In a thermal cycler's lid, one part touches the caps of all 96 tubes. It has to keep them evenly at 105 °C, so that nothing condenses, and press them with up to 260 N. It should be hot within 5 minutes from a 100 W foil heater, 120 x 80 mm, bonded to its upper face.

Measure from its centre. The sample plate below is 127.76 x 85.48 mm, with caps that stand 2 mm above its top, and your part should centre over its edge. Around you is a bezel opening of 133.6 x 91.4 mm with 6 mm corners. Four springs, 9 mm outside, push on the upper face at x ±38, y ±22, each around a shoulder screw with a 4 mm long M3 end that you hold. The foil has 11 mm holes for them and a 20 mm hole in the middle. In the middle, a spindle with a 14 mm clip ends 0.8 mm above your upper face, and you must be free to rise 3 mm.

Yearly need: 3,000.

Even heat under a foil calls for a good conductor, so I mill the plate from 6061 aluminium. At 132 x 90 x 6 mm it stores about 172 J/K; 100 W then takes it from 20 to 105 °C in about 146 s before losses. Twice the thickness would use up nearly the whole 5 minutes.

The underside is flat where it meets the caps. A rim 1 mm thick and 3 mm deep surrounds it, 130 x 88 mm inside, which leaves about 1.1 mm to spare on each side of the sample plate. The caps stand 2 mm above that plate, so the rim reaches 1 mm down round its edge. A rim only 1.5 mm deep would end 0.5 mm over the plate's top and couldn't centre on its edge. Its corners are rounded so that a cutter can reach them.

When the plate rises 3 mm, the spindle's end would meet it after 0.8 mm. A well 17 mm across and 3.8 mm deep takes end and clip, with 1.6 mm of clearance under the end.

The four M3 holes are blind and leave 0.45 mm of metal, so the face on the caps stays unbroken. That skin is thin, and the drill's depth has to be watched. The holes are drawn 5.55 mm deep with flat floors; a 2.5 mm drill taken to that depth at full width would push its 0.75 mm point through the face. So the drill's point stops at 5.4 mm, and a 2.5 mm end mill flattens the floor.

CAD program (CadQuery, mm):

```python
"""Heated plate. Its rim is milled with it"""

import cadquery as cq

SIDES = (1, -1)


def pairs(x, *ys):
    """Places on both sides of the middle plane."""
    return [(s * x, y) for y in ys for s in SIDES]


HEATED = (132, 90, 6)
HEATED_R = 5.5
RIM = 1
RIM_DEPTH = 3  # 2 past the caps, 1 down round the sample plate's edge
SCREW_WELL = (17, 3.8)  # takes the lead screw's end when the plate floats up
SPRINGS = pairs(38, -22, 22)


def pad(size, z0, z1, r):
    """A rectangle with corner radius r, from z0 to z1."""
    return (
        cq.Workplane("XY", origin=(0, 0, z0))
        .rect(size[0], size[1])
        .extrude(z1 - z0)
        .edges("|Z")
        .fillet(r)
    )


result = (
    pad(HEATED, -RIM_DEPTH, HEATED[2], HEATED_R)
    .cut(pad([v - 2 * RIM for v in HEATED], -RIM_DEPTH, 0, HEATED_R - RIM))
    .faces(">Z")
    .workplane(origin=(0, 0, 0))
    .hole(SCREW_WELL[0], SCREW_WELL[1])
    .faces(">Z")
    .workplane(origin=(0, 0, 0))
    .pushPoints(SPRINGS)
    .hole(3, HEATED[2] - 0.45)
)
```
